A servo motor tilts a robot's wrist through a spur pair. This is the gear on the motor's shaft.

- Measure from the motor's flange face toward the gears. The shaft is 22 mm, with a shoulder at 6 and its end at 58, tapped M8. A key 6 wide and 18 long stands 2.5 mm out, centred at 34.
- The mate has 46 teeth, module 2, 20°, on an axis 90 mm away, with teeth from 47 to 61.
- A second wheel with the same teeth turns independently on that axis, from 26 to 40. The part must pass it when the motor is fitted, and clear it in service.
- The motor enters through a 110 mm opening. A larger wheel begins at 74.
- 11.5 N m continuous, 26 N m peak, 3,000 r/min, reversing.
- Greased, low backlash. Flank grinding is bought outside.
- 100 a year.

With 46 teeth of module 2 at 90 mm, the part needs 44 teeth. That also solves the fitting: the other wheel has the same teeth, so the pinion slides through them as the motor goes in. Its 92 mm outside passes the 110 mm opening.

The toothed part is 16 mm wide at the far end, from 46 to 62. Behind it a slim hub of 36 mm reaches back to the shaft's shoulder and passes the second wheel with 24 mm to spare.

The total length of 56 mm ends 4 mm beyond the shaft, so a washer and screw pull the gear onto the shoulder. The key takes 26 / 0.011 / (18 × 2.5) = 53 MPa at peak.

At 3,000 r/min the teeth run at 13.8 m/s. The gear is therefore hobbed from 16MnCr5 and case-hardened, and its flanks are ground outside; the bore is ground too.

The model, in CadQuery:

```python
"""Bend pinion. z = 0 is its toothed end, 62 from the motor's flange face, and z runs back toward the motor."""

import math
import cadquery as cq

BREAK = 0.4
KEYS = {6: (6, 18, 3.5, 2.8)}  # DIN 6885 B by width: height, length, depth in the shaft, depth in the hub

# A spur gear: teeth from z = 0 over `width`, with a hub of `hub` over the rest of its length.
module, teeth = 2, 44
width, length = 16, 56
hub, bore, key = 36, 22, 6

pitch = module * teeth / 2
root, tip = pitch - 1.25 * module, pitch + module


def half_tooth(module, teeth, radius, backlash):
    """Half the angle of a 20 degree involute tooth at a radius, in radians."""
    base = module * teeth / 2 * math.cos(math.radians(20))
    pressure = math.acos(min(base / radius, 1))
    return (math.pi / 2 - backlash / module) / teeth + math.tan(math.radians(20)) - math.radians(20) - math.tan(pressure) + pressure


BACKLASH = 0.02  # modules off each tooth's thickness; after hardening a gear shop grinds the flanks to ISO 1328 grade 6, good for 15 m/s


def flank_point(tooth, radius, side):
    angle = 2 * math.pi * tooth / teeth + side * half_tooth(module, teeth, radius, BACKLASH * module)
    return (radius * math.cos(angle), radius * math.sin(angle))


# turned blank, each outer edge broken
wheel = (
    cq.Workplane("XZ")
    .polyline([
        (bore / 2 + BREAK, 0),
        (tip - BREAK, 0),
        (tip, BREAK),
        (tip, width - BREAK),
        (tip - BREAK, width),
        (hub / 2, width),
        (hub / 2, length - BREAK),
        (hub / 2 - BREAK, length),
        (bore / 2 + BREAK, length),
        (bore / 2, length - BREAK),
        (bore / 2, BREAK),
    ])
    .close()
    .revolve(360, (0, 0, 0), (0, 1, 0))
)

# gaps between the teeth: a disc with the gear's outline as its hole
radii = [root + (tip - root) * (n / 6) ** 2 for n in range(7)]
gaps = cq.Workplane("XY").circle(tip + module).moveTo(*flank_point(0, root, -1))
for k in range(teeth):
    gaps = (
        gaps.spline([flank_point(k, r, -1) for r in radii[1:]], includeCurrent=True)
        .lineTo(*flank_point(k, tip, 1))
        .spline([flank_point(k, r, 1) for r in radii[-2::-1]], includeCurrent=True)
    )
    if k < teeth - 1:
        gaps = gaps.lineTo(*flank_point(k + 1, root, -1))
gaps = gaps.close().extrude(width)

keyway = cq.Workplane("XY").box(bore / 2 + KEYS[key][3], key, length, centered=(False, True, False))

result = wheel.cut(gaps).cut(keyway)
```
